- Carries the motor, lock and sensors of one door drive, and the upper end of its shaft. Each robot has two right-hand drives and two mirrored ones: 600 plates a year.
- Datum: door shaft axis; x backward, y outward. The deck lies 28 mm below the plate's underside.
- Shaft bush: 8 mm outside, at (0, 0). Door column at (-10, 57): in half of the drives it ends in a 12 mm bush, in the others a 10 mm column passes freely.
- Motor under the plate: 6 mm shaft at (66.6, 0), M3 threads at (57.6 and 75.6, 9) and (57.6 and 75.6, -24). It must move ±1.5 mm in x to tighten the belt.
- Lock, M18 thread, at (-35.6, -50.8).
- Sensors, M8, at (-12.1, -28.5) and (-23.7, 19.9).
- Spacers with M4 threads at (25, 55), (6, -39) and (74, 23).
- Belt pull 135 N, 12.2 mm above the plate.
- Side load on the lock's bolt 160 N, 23 mm below the plate's underside, when the locked door is pulled with 100 N.

Left and right drives are mirror images, so a flat plate with plain holes can serve both by being turned over. That rules out countersinks and bends, and one laser-cut blank in 3 mm 5052 aluminium covers all 600.

The belt's 135 N pulls parallel to the plate but 13.7 mm above its middle, which bends it with 1.85 N m. The lock's 160 N acts 24.5 mm below the middle and square to the line from lock to door shaft, so its 3.9 N m twist the 45 mm wide neck beside the lock. The shear stress there is 3 x 3920 / (45 x 3²) = 29 MPa, against about 110 MPa at yield. Three spacers hold the plate, one of them close to the motor.

The bush holes are reamed to 8 and 12 mm. The 12 mm hole takes a bush where the column ends, and leaves 1 mm all round where the 10 mm column passes through.

Motor screws run in slots 3.4 mm wide with 3 mm between end centres, which gives the ±1.5 mm of belt adjustment. The 10 mm hole round the 6 mm motor shaft leaves 2 mm, so the shaft stays clear over that travel. Lock and sensors pass through 18.4 and 8.4 mm holes and are held by their own nuts. The outline follows these points with rounded corners.

The part in CadQuery (millimetres):

```python
"""Drive plate, as it lies in a right-hand drive. The door shaft's axis is at x = -150, y = 115, and the underside at z = 0."""

from math import cos, radians, sin
import cadquery as cq

SIDES = (-1, 1)
CLEAR = {3: 3.4, 4: 4.5, 5: 5.5, 6: 6.6}  # clearance holes, ISO 273 medium
# links: pivot, length, angle
DRIVE_LINK, FOLLOWER_LINK, DOOR_SWEEP = ((-150, 115), 118, -125), ((-160, 172), 105, -128), 95
COLUMN_BUSH = (12, 16, 3)
PIN_BUSH = (8, 12, 3)
LOCK_R = 62
LOCK_D = 18
DRIVE_PLATE_Z = (28, 31)
DRIVE_PLATE = [(-172, 183, 11), (-116, 183, 8), (-64, 146, 8), (-64, 78, 8), (-122, 78, 8), (-172, 50, 8), (-200, 50, 13), (-200, 78, 8), (-184, 104, 8), (-184, 140, 8)]
DRIVE_PROPS = [(-125, 170), (-144, 76), (-76, 138)]
SENSOR_R = 31
SENSOR_LEAD = 12
BELT_CENTRES = 66.6
GEARBOX_SCREWS = [(-9, 9), (24, 9)]
BELT_TAKE_UP = 3


def rounded_plate(corners, thickness):
    """A plate on the XY plane with (x, y, radius) corners."""
    plate = cq.Workplane("XY").polyline([c[:2] for c in corners]).close().extrude(thickness)
    for x, y, radius in corners:
        plate = plate.edges(cq.selectors.NearestToPointSelector((x, y, thickness / 2))).fillet(radius)
    return plate


def both_sides(points):
    return [(x, side * y) for x, y in points for side in SIDES]


def link_end(link, radius=None, turn=0):
    pivot, length, angle = link
    r, a = radius or length, radians(angle + turn)
    return (pivot[0] + r * cos(a), pivot[1] + r * sin(a))


MOTOR_AT = (DRIVE_LINK[0][0] + BELT_CENTRES, DRIVE_LINK[0][1])
MOTOR_SCREWS = [(MOTOR_AT[0] + y, MOTOR_AT[1] - x) for x, y in both_sides(GEARBOX_SCREWS)]
END_SENSORS = [link_end(DRIVE_LINK, SENSOR_R, turn) for turn in (SENSOR_LEAD, -DOOR_SWEEP)]
LOCK_AT = link_end(DRIVE_LINK, LOCK_R)


def make_drive_plate():
    return (
        rounded_plate(DRIVE_PLATE, DRIVE_PLATE_Z[1] - DRIVE_PLATE_Z[0])
        .faces(">Z")
        .workplane(origin=(0, 0, 0))
        .pushPoints([DRIVE_LINK[0]])
        .hole(PIN_BUSH[0])
        .pushPoints([FOLLOWER_LINK[0]])
        .hole(COLUMN_BUSH[0])  # the upper column ends here in a bush, and the lower one passes freely
        .pushPoints([LOCK_AT])
        .hole(LOCK_D + 0.4)
        .pushPoints(END_SENSORS)
        .hole(8.4)
        .pushPoints([MOTOR_AT])
        .hole(10)
        # the motor slides to tighten the belt
        .pushPoints(MOTOR_SCREWS)
        .slot2D(BELT_TAKE_UP + CLEAR[3], CLEAR[3])
        .cutThruAll()
        .pushPoints(DRIVE_PROPS)
        .hole(CLEAR[4])
    )


result = make_drive_plate()
```
